A benchtop laboratory instrument needs a cover for the front of its housing, 230 mm wide with upright corners of 12 mm outside radius; 300 are made a year, and it meets only hands, wiping and drips. Measured from its front face and the base plate's underside, the base is 224.6 mm wide, starts 1.6 mm back and has M3 threads 107.5 mm each side of the middle, 27.5 mm back, reached from below. The side walls begin 29.25 mm back, with notches in their bottom flanges from 103 to 112 mm off the middle and to 32.5 mm back; a foam seal wants a level edge 66.5 mm up, and a 3 mm pin in the deck above, its front 1.4 mm back, can support the top at the middle.

The cover needs a clean face, two tight corners and a hold on the base, all of which one folded strip gives. I use 1.21 mm aluminium 5052-H32, laser-cut, folded and then rolled at the corners. Its inner face then lies 0.2 mm in front of the deck's pin, which backs the top edge when someone pushes it.

Two bottom lips reach under the base for the screws. The seam lies 28.75 mm back, which would cut through the edge of a 3.4 mm hole centred at 27.5 mm. So each lip runs on as a tongue to 32 mm, into the wall's notch, and leaves 2.8 mm of metal behind the hole.

The lips end 7.5 mm short of the rounded corners and slant away, to clear the roll. A 0.6 mm slit frees each from the corner. The seam itself stays 0.5 mm open, and the cap's upper rear corners are rounded by 1.5 mm.

CAD program (build123d, mm):

```python
"""Front cap. The origin is the middle of the housing, at bench level: the cap's front face is at y = -154.5, and the base plate's underside at z = 10."""

from build123d import *

WIDTH = 230
LENGTH = 309
CORNER_R = 12
WALL_T = 1.21
SEAM_Y, SEAM_GAP, SEAM_R = -125.5, 0.5, 1.5
INNER_X, INNER_Y = WIDTH / 2 - WALL_T, LENGTH / 2 - WALL_T
FOOT_H = 10
BASE_T = 1.9
BASE_TOP = FOOT_H + BASE_T
M3_CLEAR = 3.4
PILLAR_H = 65
DECK_Z, DECK_GAP = BASE_TOP + PILLAR_H, 0.4
WALL_Z, WALL_TOP = FOOT_H - WALL_T, DECK_Z - DECK_GAP
LIP_W, LIP_R, LIP_HOLE_X = 12, WALL_T, 107.5
LIP_SETBACK, LIP_SLANT, LIP_ROOT = 7.5, 4, 3  # each lip ends short of the corner, and slants away from the roll that forms it
LIP_END, LIP_RELIEF, LIP_SLIT = LENGTH / 2 - CORNER_R - LIP_SETBACK, 0.6, LIP_R + 1.5 * WALL_T  # a slit frees each lip from the rolled corner
TONGUE_END = SEAM_Y + 3  # the cap's lips reach past the seam, into notches in the wall's
CAP_SCREWS = [(s * LIP_HOLE_X, -127) for s in (-1, 1)]


def bent_section(line, t, r):
    """Sheet of thickness t to the left of a line, with inside radius r at each bend."""
    points = [Vector(p) for p in line]
    ways = [(b - a).normalized() for a, b in zip(points, points[1:])]
    lefts = [Vector(-w.Y, w.X) for w in ways]
    mitres = [lefts[0], *[(a + b) / (1 + a.dot(b)) for a, b in zip(lefts, lefts[1:])], lefts[-1]]
    others = [p + m * t for p, m in zip(points, mitres)]
    with BuildSketch() as section:
        Polygon(*points, *others[::-1], align=None)
        for k in range(1, len(points) - 1):
            outer, inner = (points[k], others[k]) if ways[k - 1].cross(ways[k]).Z > 0 else (others[k], points[k])
            fillet(section.vertices().sort_by_distance(inner)[0], r)
            fillet(section.vertices().sort_by_distance(outer)[0], r + t)
    return section.sketch


def wall_plan(y0, y1):
    """The white wall seen from above, between two values of y."""
    with BuildSketch() as plan:
        RectangleRounded(WIDTH, LENGTH, CORNER_R)
        RectangleRounded(2 * INNER_X, 2 * INNER_Y, CORNER_R - WALL_T, mode=Mode.SUBTRACT)
        with Locations((0, (y0 + y1) / 2)):
            Rectangle(WIDTH + 2, y1 - y0, mode=Mode.INTERSECT)
    return plan.sketch


def side_sections(upper_lip):
    """Both sides of the housing with their lips, as (x, z)."""
    x, edge = WIDTH / 2, WIDTH / 2 - LIP_W
    with BuildSketch() as sections:
        add(bent_section([(edge, WALL_Z), (x, WALL_Z), (x, WALL_TOP), *[(edge, WALL_TOP)] * upper_lip], WALL_T, LIP_R))
        mirror(about=Plane.YZ)
    return sections.sketch


def lip_corner(way):
    """What is cut from a right-hand lip, as (x, y), to clear the roll at the rear corner (way 1) or the front one (-1)."""
    root, edge = WIDTH / 2 - LIP_ROOT, WIDTH / 2 - LIP_W
    return [(x, way * y) for x, y in ((root, LIP_END), (edge, LIP_END), (edge, LIP_END - LIP_SLANT), (root - LIP_SLANT, LIP_END - LIP_SLANT))]


def lip_tongue(play=0):
    """The end of the cap's right-hand lip, as (x, y); with play, the wall's notch for it."""
    root, edge, start = WIDTH / 2 - LIP_ROOT - SEAM_GAP + play, WIDTH / 2 - LIP_W, SEAM_Y - SEAM_GAP / 2
    return [(edge, start), (root, start), (root, TONGUE_END + play), (edge, TONGUE_END + play)]


def both_sides(points):
    with BuildSketch() as plan:
        Polygon(*points, align=None)
        mirror(about=Plane.YZ)
    return plan.sketch


rear = SEAM_Y - SEAM_GAP / 2
with BuildPart() as cap:
    with BuildSketch(Plane.XY.offset(WALL_Z)):
        add(wall_plan(-LENGTH, -LIP_END))
    extrude(amount=WALL_TOP - WALL_Z)
    with BuildSketch(Plane.XZ.offset(-rear)):
        add(side_sections(upper_lip=False))
    extrude(amount=LIP_END + rear)
    fillet(cap.edges().filter_by(Axis.X).group_by(Axis.Y)[-1].group_by(Axis.Z)[-1], SEAM_R)
    with Locations((0, -LIP_END - LIP_RELIEF / 2, WALL_Z)):
        Box(WIDTH, LIP_RELIEF, 2 * LIP_SLIT, mode=Mode.SUBTRACT)
    with BuildSketch(Plane.XY.offset(WALL_Z)):
        add(both_sides(lip_corner(-1)))
    extrude(amount=WALL_T, dir=(0, 0, 1), mode=Mode.SUBTRACT)
    with BuildSketch(Plane.XY.offset(WALL_Z)):
        add(both_sides(lip_tongue()))
    extrude(amount=WALL_T, dir=(0, 0, 1))
    with Locations(*[(*p, FOOT_H) for p in CAP_SCREWS]):
        Hole(M3_CLEAR / 2, WALL_T)

result = cap.part
```
